Design the pivot on which one blade of a pair of scissors swings while the other is held fast. Heights are from the fixed blade's inner face.

- **Fixed blade:** 2.8 mm thick, below the datum. Its hole is 5.55 mm across and 4.95 mm over two flats facing x.
- **Swinging blade:** 2.8 mm thick, starting 0.04 mm above the datum, with a round 6.5 mm hole.
- **Above it:** a 0.5 mm nylon washer, then a spring washer that must be held to 0.56 mm high. The spring's bore is 6.8 mm, with flats 5.7 mm apart facing y. It must not turn on the post, and its ribs, from 9.7 mm diameter outward, must stay clear.
- **Screw:** M3 x 5, from below, driven at 0.8 Nm to clamp the fixed blade.
- **Loads:** 900 N sideways along x; 100 N from the spring.
- **Look:** the top shows, and hands touch it. No rust.
- **Volume:** 200,000 a year.

The stack adds up to 0.04 + 2.8 + 0.5 + 0.56 = 3.9 mm, and that is the journal's length between shoulder and head. It sets the spring's squeeze, however hard the screw is driven.

The journal is 6.4 mm across, for 0.1 mm of play. Its flats, 5.6 mm apart, key the spring and face y, so the round sides take the 900 N: 900 / (5.6 x 2.8) = 57 MPa.

Below the shoulder, a 5.4 mm spigot with flats 4.8 mm apart keeps the post from turning as the screw is driven. It is 2.4 mm long, short of the blade's far face, so the screw clamps the blade. The thread is 5.5 mm deep in a 7 mm hole, and the screw cannot bottom.

I cold head it from 304 stainless wire, then drill, tap and polish. The domed head is 9.2 mm across, inside the ribs.

The part in CadQuery (millimetres):

```python
"""Pivot post."""

import math

import cadquery as cq

BLADE_T = 2.8
HEAD_D, HEAD_RIM, DOME_H, HEAD_R = 9.2, 0.8, 1.8, 0.2
HOLE_D, PLAY = 6.5, 0.1         # the swinging blade's ground hole, which runs on the journal
POST_AF = 5.6                   # over the journal's flats
SPIGOT_D, SPIGOT_AF, SPIGOT_L = 5.4, 4.8, 2.4  # it ends inside the fixed blade; its flats hold the post against the driver
THREAD_D, THREAD_PITCH, THREAD_L, DRILL_L = 3, 0.5, 5.5, 7  # ISO metric M3
SPRING_T = 0.3
SPRING_DISH = 0.45
SQUEEZE, PIVOT_GAP = 0.2, 0.04  # the gap is what the spring's 100 N leaves between the blades at the pivot
NYLON_T = 0.5
POST_D = HOLE_D - PLAY
JOURNAL_L = round(PIVOT_GAP + BLADE_T + NYLON_T + SPRING_T + SPRING_DISH - SQUEEZE, 1)
POST_L = JOURNAL_L + SPIGOT_L


def headed_post():
    """The post as it is headed: the domed head stands on z = 0."""
    spigot, journal, head, top = SPIGOT_D / 2, POST_D / 2, HEAD_D / 2, HEAD_RIM + DOME_H
    dome_r = (head**2 + DOME_H**2) / (2 * DOME_H)
    dome_mid = (head / 2, top - dome_r + math.sqrt(dome_r**2 - (head / 2) ** 2))
    return (
        cq.Workplane("XZ")
        .moveTo(0, top)
        .threePointArc(dome_mid, (head, HEAD_RIM))
        .lineTo(head, 0)
        .lineTo(journal, 0)
        .lineTo(journal, -JOURNAL_L)
        .lineTo(spigot, -JOURNAL_L)
        .lineTo(spigot, -POST_L)
        .lineTo(0, -POST_L)
        .close()
        .revolve(360, (0, 0, 0), (0, 1, 0))
        # All the round edges but those of the journal's shoulder
        .edges()
        .filter(lambda e: e.IsClosed() and abs(e.Center().z + JOURNAL_L) > 1)
        .fillet(HEAD_R)
    )


end = cq.Workplane("XY", origin=(0, 0, -POST_L))
part = headed_post()
# The spigot's flats face x. The journal's face y, so that its round sides take the cutting force
for x_size, y_size, length in ((SPIGOT_AF, HEAD_D, SPIGOT_L), (HEAD_D, POST_AF, POST_L)):
    part = part.cut(end.rect(2 * HEAD_D, 2 * HEAD_D).rect(x_size, y_size).extrude(length))
# Blind tapped hole
for diameter, depth in ((THREAD_D - THREAD_PITCH, DRILL_L), (THREAD_D, THREAD_L)):
    part = part.cut(end.circle(diameter / 2).extrude(depth))

result = part
```
